- One of two upright plates, 444 apart inside, that form the backbone of a mobile robot's welded frame. Loaded, the robot weighs 532 kg; its castors stand at y ±560.
- Datum: floor under the drive axle, y back, z up.
- Below: floor plate, top at z 40. Above, at z 170: deck (M5 screws at y 140, 250, 520) and mast pads (y −346 to −112).
- Cross-plates 8 thick pass at y ±300, slotted from below up to z 105.
- An 80 square gearmotor passes through at y 0, z 100. It moves 10 up and down, tilting by 2.3°, and its plugs reach y 52. An 8 thick reinforcement, up to z 168, is welded on round it.
- Inside, a battery portal takes M6 screws at z 159, y −580, −530, −480.
- Cable bundles cross near z 100 at y −245, −135, 190, and above the wings at y ±400.
- Outside, from y ±304 to the ends, the castors' wings are welded on: plates 8 thick, z 105 to 113.
- Beyond y ±625 a cover closes at z 148.
- 400 a year.

The plate fills the height between floor plate and deck, 130 mm, because depth is the cheapest stiffness here. S235, 8 thick, is laser-cut and welds without fuss. Slots 8.4 wide run from the top edge down to z 105 and interlock with the cross-plates, so the frame holds itself square for welding.

The motor's opening is the weak place. It runs from y −46 to 58 and z 47 to 153, which leaves about 1.5 above and below the tilted motor at the ends of its travel. Only 17 of steel remains over it. With half the robot's weight on this web at mid-span, 1.3 kN of shear bends that strip with 68 N m, or 176 MPa. The welded reinforcement brings this to about 105.

Beyond y ±600 the ends drop to z 121 and pass under the cover. The deck's M5 threads go into the top edge, drilled in a jig after cutting.

The model, in CadQuery:

```python
"""Chassis web, drawn flat: x here is the robot's y, y is its z (so BACK points up), and the thickness runs along z from 0."""

import cadquery as cq

FLOOR_Z, FLOOR_T = 34, 6
FLOOR_TOP = FLOOR_Z + FLOOR_T
WEB_X, WEB_T, WEB_TOP, WEB_END = 222, 8, 170, 600
BULKHEAD_Y, LAP_Z, LAP_PLAY = 300, 105, 0.4
MOTOR_WINDOW = (-46, 58, 47, 153)
WEB_NOSE = 761
WING_Z = 105
WING_T = 8
WING_TOP = WING_Z + WING_T
WAY_Z = 100  # middle of the cable ways
WEB_WAYS = (-400, -245, -135, 190, 400)
WAY = (56, 84)
DECK_SCREWS = [(WEB_X + WEB_T / 2, y) for y in (140, 250, 520)]
PORTAL_SCREWS = [(y, 159) for y in (-580, -530, -480)]
PITCH = {3: 0.5, 4: 0.7, 5: 0.8, 6: 1, 8: 1.25, 10: 1.5, 12: 1.75}
CLEAR = {3: 3.4, 4: 4.5, 5: 5.5, 6: 6.6, 8: 9, 10: 11, 12: 13.5}
CORE = {3: 2.5, 4: 3.3, 5: 4.2, 6: 5, 8: 6.8, 10: 8.5, 12: 10.2}


def symmetric(half):
    """Corners on the +x side, followed by their mirror images."""
    return half + [(-x, y) for x, y in half[::-1]]


def tapped(point, m, depth):
    """Blind threads: the tap drill goes three pitches deeper and ends in its point."""
    r, floor = CORE[m] / 2, depth + 3 * PITCH[m]
    return (
        cq.Workplane("XY", origin=point)
        .polyline([(0, 0), (0, -floor - 0.6 * r), (r, -floor), (r, -depth), (m / 2, -depth), (m / 2, 0)])
        .close()
        .revolve(360, (0, 0, 0), (0, 1, 0))
    )


def windows(points, length, width, r):
    return cq.Workplane("XY").pushPoints(points).rect(length, width).extrude(WEB_T).edges("|Z").fillet(r)


lap = (WEB_T + LAP_PLAY) / 2
slot = [(BULKHEAD_Y + lap, WEB_TOP), (BULKHEAD_Y + lap, LAP_Z), (BULKHEAD_Y - lap, LAP_Z), (BULKHEAD_Y - lap, WEB_TOP)]
web = (
    cq.Workplane("XY")
    .polyline(symmetric([(WEB_NOSE, FLOOR_TOP), (WEB_NOSE, WING_TOP + 8), (WEB_END, WING_TOP + 8), (WEB_END, WEB_TOP)] + slot))
    .close()
    .extrude(WEB_T)
    .edges("|Z")
    .filter(lambda e: abs(e.Center().x) > WEB_END - 1 and e.Center().y > WING_TOP)
    .fillet(6)
)

x0, x1, y0, y1 = MOTOR_WINDOW
web = (
    web.cut(windows([((x0 + x1) / 2, (y0 + y1) / 2)], x1 - x0, y1 - y0, 6))
    .cut(windows([(y, WAY_Z) for y in WEB_WAYS], *WAY, 12))
    .cut(windows([(695, 72), (-695, 72)], 90, 40, 12))
    .cut(cq.Workplane("XY").pushPoints(PORTAL_SCREWS).circle(CLEAR[6] / 2).extrude(WEB_T))
)
for _, y in DECK_SCREWS:
    web = web.cut(tapped((y, WEB_TOP, WEB_T / 2), 5, 10))

result = web
```
